Instructors change a drone's battery between lessons, often with cold hands. Design the tray that holds it under the body.
- Pack: 210 x 140 x 90 mm, 5.5 kg, lying flat on 2 mm foam mats. Its leads leave at the tail.
- It goes in and out from the tail, without tools. The body's floor is 132 mm above the tray's underside.
- Two straps, 20 mm wide and 1.5 thick, go round pack and tray floor, 25 mm to each side of the middle.
- Brackets on both sides carry the tray. Their faces are 156 mm apart, with M4 bolts at the middle and 34 mm to each side of it, 63 mm above the underside. Bolt heads inside are 2.2 mm high.
- A bad landing triples the pack's weight.
- 1,000 a year.

A pack that slides in from behind needs walls on three sides and only a threshold on the fourth. One sheet of 5052-H32, 1.5 mm thick, is cut by laser and its four walls are bent up. At 1,000 a year that needs no special tool, and the alloy bends cleanly.

The tray is 232 x 156 mm and 96 high. Each side wall stands 6.5 mm from the pack, so the bolt heads stay clear of it. The tail has a lip just 12 mm high. The pack rests 3.5 mm above the underside, so it is lifted 8.5 mm to pass, and there is ample height under the body.

A notch 70 mm wide runs through lip and floor, so that four fingers fit under the pack. The side walls' top corners at the tail are rounded by 10 mm.

Four slots of 25 x 4 mm take the straps. The front wall has an upright slot. Gaps at the corners keep the bends from tearing.

The model, in FreeCAD:

```python
"""Bay."""

import FreeCAD as App
import Part
from FreeCAD import Vector

CLEAR_4 = 4.5
BAY_U, BAY_V, BAY_Z, BAY_T, BAY_BEND, BAY_CORNER = (-110, 122), 78, (-172, -76), 1.5, 1.5, 10
BAY_LIP, BAY_RELIEF, BAY_SLIT, BAY_SLIT_Z = 12, 1, (72, 4), -121
WING_SCREW_U, WING_SCREW_Z = (-34, 0, 34), -109
STRAP_U = (-25, 25)
STRAP_W = 20
STRAP_SLOT_V = 62
STRAP_SLOT = (STRAP_W + 5, 4)
NOTCH_U, NOTCH_W, NOTCH_R = 72, 70, 10      # through lip and floor, so that four fingers get under the pack

ALONG_X, ALONG_Y, ALONG_Z = Vector(1, 0, 0), Vector(0, 1, 0), Vector(0, 0, 1)


def outline(points, radii):
    """A right-angled polygon, with its corners rounded."""
    starts, ends, arcs = [], [], []
    for i, (p, r) in enumerate(zip(points, radii)):
        before, after = points[i - 1], points[(i + 1) % len(points)]
        start = p + (before - p).normalize() * r
        end = p + (after - p).normalize() * r
        starts.append(start)
        ends.append(end)
        if r:
            center = start + end - p
            middle = center + (p - center).normalize() * r
            arcs.append(Part.Arc(start, middle, end).toShape())
        else:
            arcs.append(None)
    edges = []
    for i, arc in enumerate(arcs):
        if arc:
            edges.append(arc)
        edges.append(Part.LineSegment(ends[i], starts[(i + 1) % len(points)]).toShape())
    return Part.Face(Part.Wire(edges))


def slot(center, size, way, side):
    """A slot of the given overall length and width, its length along way."""
    length, width = size
    a, b, tip = way * ((length - width) / 2), side * (width / 2), way * (length / 2)
    return Part.Face(Part.Wire([
        Part.LineSegment(center - a - b, center + a - b).toShape(),
        Part.Arc(center + a - b, center + tip, center + a + b).toShape(),
        Part.LineSegment(center + a + b, center - a + b).toShape(),
        Part.Arc(center - a + b, center - tip, center - a - b).toShape(),
    ]))


def bent_section(origin, way, low, high, bottom, tops, thickness, radius):
    """The section of a sheet bent up at both ends, from its outer sizes."""
    t = thickness
    points = [
        (low, tops[0]), (low, bottom), (high, bottom), (high, tops[1]),
        (high - t, tops[1]), (high - t, bottom + t), (low + t, bottom + t), (low + t, tops[0]),
    ]
    radii = [0, radius + t, radius + t, 0, 0, radius, radius, 0]
    return outline([origin + way * w + ALONG_Z * z for w, z in points], radii)


BAY_SETBACK = BAY_BEND + BAY_T


def make_bay():
    """The battery slides in from the tail (+X), over the low lip.
    The origin lies 172 above the tray's underside, over the middle of pack, straps and brackets, which is 110 from the tray's front."""
    (u0, u1), (z0, z1) = BAY_U, BAY_Z
    side, end = (u0 + BAY_SETBACK + BAY_RELIEF, u1 - BAY_SETBACK - BAY_RELIEF), BAY_V - BAY_SETBACK - BAY_RELIEF

    across = bent_section(Vector(side[0], 0, 0), ALONG_Y, -BAY_V, BAY_V, z0, (z1, z1), BAY_T, BAY_BEND)
    across = across.extrude(ALONG_X * (side[1] - side[0]))
    corners = [e for e in across.Edges
               if abs(e.CenterOfMass.x - side[1]) < 1e-4 and abs(e.CenterOfMass.z - z1) < 1e-4]
    across = across.makeFillet(BAY_CORNER, corners)

    along = bent_section(Vector(0, -end, 0), ALONG_X, u0, u1, z0, (z1, z0 + BAY_LIP), BAY_T, BAY_BEND)
    along = along.extrude(ALONG_Y * (2 * end))
    bay = across.fuse(along).removeSplitter()

    cuts = [slot(Vector(u, s * STRAP_SLOT_V, z0), STRAP_SLOT, ALONG_X, ALONG_Y).extrude(ALONG_Z * BAY_T)
            for u in STRAP_U for s in (1, -1)]

    x0, x1, y = NOTCH_U, u1 + 2 * NOTCH_R, NOTCH_W / 2
    notch = outline([Vector(x0, -y, z0), Vector(x1, -y, z0), Vector(x1, y, z0), Vector(x0, y, z0)], [NOTCH_R] * 4)
    cuts.append(notch.extrude(ALONG_Z * BAY_LIP))

    cuts.append(slot(Vector(u0, 0, BAY_SLIT_Z), BAY_SLIT, ALONG_Z, ALONG_Y).extrude(ALONG_X * BAY_T))

    cuts += [Part.makeCylinder(CLEAR_4 / 2, 2 * BAY_V, Vector(u, -BAY_V, WING_SCREW_Z), ALONG_Y) for u in WING_SCREW_U]

    for tool in cuts:
        bay = bay.cut(tool)
    return bay.removeSplitter()


result = make_bay()
Part.show(result)
```
